A polishing head presses a 200 mm silicon wafer, 0.725 mm thick, face down on a turning pad. This ring rides on the pad around the wafer and keeps it from sliding out.

Heights are above the pad, with the ring new.
- Wafer pocket: 201 mm bore. The wafer lifts up to 3.5 mm into it and may touch no metal.
- Above: a lapped steel backing ring, 208.4 to 248 mm in diameter, with its underside at 5 mm and no holes in it. Its bore is straight up to 10 mm.
- A rubber flap crosses over the pocket wall, with its underside at 10.6 mm.
- Load: 430 N down, or up to 1,500 N with no air pressing the wafer. Pad drag is 750 N sideways, of which the wafer's edge brings 535 N.
- Slurry must get through to the wafer.
- Wear: 0.4 µm per wafer, for 2,000 wafers.
- Silica slurry of pH 3 to 11, rinse water, up to 60 °C.
- 400 a year.

The ring wears, touches the wafer and stands in slurry, so I make it of PEEK, turned and then milled. PEEK is dear and far less stiff than steel, so the part under the backing ring is only 4.8 mm thick.

The backing ring offers no holes, so the joint is glued. Drag of 750 N on about 11,600 mm² of glue is 0.06 MPa. A land from 208 to 214 mm in diameter stands 0.2 mm proud and sets the glue thickness. The pocket wall, 3.5 mm thick, rises inside the backing ring's bore to 10 mm. It centres the two rings, hides the steel from the wafer and stays 0.6 mm below the flap.

Eighteen channels, 4 mm wide and 2.5 mm deep, let slurry in. Life takes 2,000 × 0.4 µm = 0.8 mm, so 1.7 mm of their depth is left at the end. They run 50 mm off centre. The pad face is lapped after bonding, which removes any unevenness of the glue.

The model, in build123d:

```python
"""Wear ring."""

from build123d import *

WEAR_T = 4.8
GLUE = 0.2
BACKING_Z = WEAR_T + GLUE
POCKET_R, RING_R, STEP_R, STEP_Z, FLAP_R = 100.5, 124, 104, 10, 107
SLURRY_N, SLURRY_W, SLURRY_DEPTH, SLURRY_OFFSET = 18, 4, 2.5, 50


def bent_line(corners, close=False):
    """A line through (r, z) corners; a third number is that corner's radius."""
    radii = [c[2] if len(c) > 2 else 0 for c in corners]
    return FilletPolyline(*[c[:2] for c in corners], radius=radii if close else radii[1:-1], close=close)


def turned(corners, mode=Mode.ADD):
    with BuildSketch(Plane.XZ) as section:
        with BuildLine():
            bent_line(corners, close=True)
        make_face()
    revolve(section.sketch, Axis.Z, mode=mode)


WEAR_RING = [(POCKET_R, 0), (RING_R, 0, 1), (RING_R, WEAR_T), (FLAP_R + 1, WEAR_T), (FLAP_R, BACKING_Z), (STEP_R, BACKING_Z),
             (STEP_R, STEP_Z), (POCKET_R, STEP_Z, 0.5)]  # the land beside the step sets the glue line

# Runs on the pad round the wafer, and is lapped flat after bonding; its channels let slurry in
with BuildPart() as ring:
    turned(WEAR_RING)
    with BuildSketch(*[Plane.YZ.rotated((0, 0, 360 * k / SLURRY_N)) for k in range(SLURRY_N)]):
        with Locations((SLURRY_OFFSET, 0)):
            SlotOverall(2 * SLURRY_DEPTH, SLURRY_W, rotation=90)
    extrude(amount=RING_R, mode=Mode.SUBTRACT)

result = ring.part
```
